For a pair of folding scissors in a multitool we need the moving half, with the pad that the thumb presses. Datum: the scissors' pivot in the handle, x along the shut tool, y toward the handle's back; z = 0 is the face against the fixed half, and 1.5 mm above it lies the next tool.

The joint is a rivet at (26, −0.2) with a 2.4 mm shank and a flush 3.7 mm, 90 degree head on our outer face. The fixed half is 1.5 mm thick and its edge runs from (30, −0.4) to (45, 1.8). Between x = 7 and 15 it stays below y = 0.6. Its stop, a 2 mm peg at (20.6, −0.7), should limit the swing to 18 degrees. A spring lifts our half at (18.6, 0.9). Stowed, a flat at y = 3.6 above the pad must keep the scissors shut.

The thumb may press with 50 N. Sweat and rain. 150,000 pieces a year.

A thumb needs more than the 1.5 mm edge of a sheet to press on. The pad therefore reaches sideways over the fixed half and is 7.3 mm long and 2.9 mm wide in all. Sheet would not bend so sharply at that place, so the half is metal injection moulded in 420 stainless. It is tempered to 50 HRC, as the blades flex on each other, and then the inner face and the edge are ground.

The pad's top is at y = 3.55, just under the flat that keeps the scissors shut. Beyond the rivet the blade lies below the fixed one, and rises to meet its edge when the pad goes down. Its own edge runs from (30, 0.3) to (45, 2.1), so it laps the other all along.

An arc notch, 2.4 mm wide and 5.4 mm from the rivet, takes the peg; its two ends stop the swing. Between pad and rivet the most stressed place is above the spring's seat, where 2.4 mm of metal is left; 50 N on the middle of the pad gives some 280 MPa there. A cut at the very tip stresses the blade more. The tip then bears 50 × 15.15 / 19 = 40 N, which makes 120 N·mm at 3 mm behind it. The blade is only 1.45 mm high there, more than half of it bevelled, with a section modulus of 0.21 mm³ at the edge: some 570 MPa. Steel of 50 HRC yields at over 1000 MPa, so both places hold.

The part in FreeCAD (millimetres):

```python
"""Thumb scissor."""

import FreeCAD as App
import Part
from FreeCAD import Vector
from math import cos, degrees, radians, sin, tan

TAIL = Vector(-86.8, -0.8)
PLAY = 0.1
SNIP = 18
BLADE_T = 2.3
LEVER_PIN, EAR_R = Vector(-75.4, 4.6), 1.8
KEEL_Y = LEVER_PIN.y - EAR_R
TOOL_T = 1.5
SCISSOR_PIVOT = Vector(26, -0.2, 0)
SCISSOR_RIVET_D = 2.5
SCISSOR_RIVET_HEAD = 3.7
THUMB_EDGE = [(45, 2.1), (30, 0.3)]
SCISSOR_GRIND = (0.05, 60)
STRIP_T = 0.8
HAIRPIN_R = 3.6
HAIRPIN_NECK = 55
HAIRPIN_L = 18.6
SPRING_SEAT = (HAIRPIN_L, HAIRPIN_R * (2 * cos(radians(HAIRPIN_NECK)) - 1) + STRIP_T / 2)  # where its end lifts the thumb half
THUMB_TOP, THUMB_FROM, THUMB_TO = KEEL_Y - TAIL.y - 0.05, 7.2, 14.5
THUMB_PAD = [(THUMB_FROM, THUMB_TOP, 0.8), (THUMB_FROM, 1.7, 0.8), (THUMB_TO, 1.3), (THUMB_TO, 3.2)]
THUMB_HALF = [*THUMB_PAD[2:][::-1], SPRING_SEAT, (19.3, 0.8), (19.6, -0.6), (22.6, -3.6, 0.5), (25, -4.2, 2), (34, -2.4, 20), (45, 1.3, 0.3), *THUMB_EDGE,
              (28.6, 3.5, 2)]
PEG_REACH = 5.4
PEG_ANGLE = 185
PEG_D = 2
PEG_PLAY = 0.2


def outline(corners):
    """A face through the corners of an outline."""
    points = [Vector(*c[:2]) for c in corners]
    turns = []
    for i, corner in enumerate(corners):
        point = points[i]
        if len(corner) == 2:
            turns.append([point])
            continue
        radius = corner[2]
        back = (points[i - 1] - point).normalize()
        ahead = (points[(i + 1) % len(points)] - point).normalize()
        inward = (back + ahead).normalize()
        angle = back.getAngle(ahead) / 2
        reach = radius / tan(angle)
        turns.append([point + back * reach, point + inward * (radius / sin(angle) - radius), point + ahead * reach])

    edges = []
    for i, turn in enumerate(turns):
        edges.append(Part.LineSegment(turns[i - 1][-1], turn[0]).toShape())
        if len(turn) == 3:
            edges.append(Part.Arc(*turn).toShape())
    return Part.Face(Part.Wire(edges))


def bevel(edge, grind, before=0):
    """What is ground off along an edge. The metal lies to its left, and rises from a height at an angle."""
    start, end = [Vector(*p) for p in edge]
    along = (end - start).normalize()
    start = start - along * before
    left = Vector(0, 0, 1).cross(along)
    z, slope = grind[0], tan(radians(grind[1]))
    width = (BLADE_T / 2 + 1 - z) / slope
    top = z + width * slope
    profile = [(-1, z - slope), (width, top), (width, top + 1), (-1, top + 1)]
    points = [start + left * x + Vector(0, 0, y) for x, y in profile]
    return Part.Face(Part.makePolygon([*points, points[0]])).extrude(end - start)


def peg_notch():
    short = degrees(PEG_PLAY / PEG_REACH)
    first, last = PEG_ANGLE + short, PEG_ANGLE + SNIP - short
    middle = (first + last) / 2
    end_r = PEG_D / 2 + PEG_PLAY
    inner, outer = PEG_REACH - end_r, PEG_REACH + end_r

    def polar(r, angle):
        return SCISSOR_PIVOT + Vector(r * cos(radians(angle)), r * sin(radians(angle)), 0)

    def end_tip(angle, side):
        across = Vector(-sin(radians(angle)), cos(radians(angle)), 0)
        return polar(PEG_REACH, angle) + across * (side * end_r)

    arcs = [
        Part.Arc(polar(outer, first), polar(outer, middle), polar(outer, last)),
        Part.Arc(polar(outer, last), end_tip(last, 1), polar(inner, last)),
        Part.Arc(polar(inner, last), polar(inner, middle), polar(inner, first)),
        Part.Arc(polar(inner, first), end_tip(first, -1), polar(outer, first)),
    ]
    return Part.Face(Part.Wire([arc.toShape() for arc in arcs])).extrude(Vector(0, 0, TOOL_T))


def thumb_moulding():
    half = outline(THUMB_HALF).extrude(Vector(0, 0, TOOL_T))
    half = half.cut(peg_notch())  # the peg meets the ends of this notch, shut and open
    # the pad reaches over the fixed half
    pad = outline(THUMB_PAD).extrude(Vector(0, 0, 2 * TOOL_T - PLAY))
    pad.translate(Vector(0, 0, PLAY - TOOL_T))
    return half.fuse(pad)


def rivet_hole():
    hole = Part.makeCylinder(SCISSOR_RIVET_D / 2, TOOL_T, SCISSOR_PIVOT)
    head_r = SCISSOR_RIVET_HEAD / 2
    sink = Part.makeCone(head_r, 0, head_r, SCISSOR_PIVOT + Vector(0, 0, TOOL_T), Vector(0, 0, -1))
    return hole.fuse(sink)


result = (
    thumb_moulding()
    .cut(rivet_hole())
    .cut(bevel(THUMB_EDGE, SCISSOR_GRIND, before=2))
    .removeSplitter()
)
Part.show(result)
```
